A robot's cable sleeve, 42 mm across, runs up the outside of its moving arm. Your part holds it down on a flat steel plate, so that it can't creep when the next joint flexes it.

The sleeve lies in a slit rubber block that stands on the plate. The block is 50 mm wide and 48.5 mm high when free, and works when squeezed to 48 mm. Its top edges are rounded to 3 mm. A lip at each end overlaps your part, with 42 mm between the lips.

Take the plate's face under the sleeve's centre as datum. There are four M5 threads, 45 mm to each side of the sleeve and 11 mm each way along it. The plate is 112 mm wide across the sleeve.

Fitters open it with a hex key whenever a lead is changed. Oil mist and dust are normal. We build 1,600 a year.

The rubber block sets the inside: a hat section 50 mm wide and 48 mm high, which presses the block down by 0.5 mm once the feet are tight on the plate. The width of 42 mm fills the gap between the lips, so the block can't walk out.

One strip of 3 mm S235, laser-cut and bent four times, gives the roof, two walls and two feet. At this number it needs no tool of its own. The inner bend radius of 3 mm matches the block's rounded edges.

Each foot has two 5.5 mm holes for the M5 threads. The walls' outer faces stand 28 mm from the middle, which leaves nearly 13 mm between wall and screw head for the key. Over the feet the clamp measures 104 mm, inside the plate's 112.

The part in build123d (millimetres):

```python
"""Cable clamp."""

from build123d import *

CLAMP_WIDTH = 42
CLAMP_BOLTS = (22, 90)
CLAMP_SCREW = 5
CLAMP_LEGS = (21, 1, 39, -1, 44, -1, 39, 1, 21)
BRACKET_T = 3
METRIC = {3: (0.5, 5.5, 3.4, 6.5), 4: (0.7, 7, 4.5, 8), 5: (0.8, 8.5, 5.5, 10), 6: (1, 10, 6.6, 11), 8: (1.25, 13, 9, 15),
          10: (1.5, 16, 11, 18), 12: (1.75, 18, 13.5, 20), 14: (2, 21, 15.5, 24), 16: (2, 24, 17.5, 26)}
UP = (Align.CENTER, Align.CENTER, Align.MIN)


def corners(x, y):
    return [(a * x / 2, b * y / 2) for a, b in ((1, 1), (-1, 1), (-1, -1), (1, -1))]


def upward(face):
    return face if face.normal_at().Z > 0 else -face


def folded(legs, t):
    """The section of a strip bent square, inner radius t: flat lengths with +1 (up) or -1 (down) between them."""
    p, way, edges = Vector(0, 0), Vector(1, 0), []
    left = lambda v: Vector(-v.Y, v.X)
    edges.append(Edge.make_line(p, p + left(way) * t))
    for k, leg in enumerate(legs):
        if k % 2 == 0:
            edges += [Edge.make_line(p + left(way) * h, p + way * leg + left(way) * h) for h in (0, t)]
            p += way * leg
            continue
        centre, out = p + left(way) * (2 * t if leg > 0 else -t), left(way) * -leg
        edges += [Edge.make_three_point_arc(*(centre + v * r for v in (out, (out + way).normalized(), way))) for r in (t, 2 * t)]
        p, way = centre + way * (2 * t if leg > 0 else t), left(way) * leg
    return Plane.XZ * upward(Face(Wire.combine(edges + [Edge.make_line(p, p + left(way) * t)])[0]))


CLAMP_SPAN = sum(CLAMP_LEGS[::4]) + 6 * BRACKET_T

with BuildPart() as clamp:
    extrude(Pos(-CLAMP_SPAN / 2, 0, 0) * folded(CLAMP_LEGS, BRACKET_T), CLAMP_WIDTH / 2, both=True)
    with Locations(*corners(*CLAMP_BOLTS[::-1])):
        Cylinder(METRIC[CLAMP_SCREW][2] / 2, BRACKET_T, align=UP, mode=Mode.SUBTRACT)

result = clamp.part
```
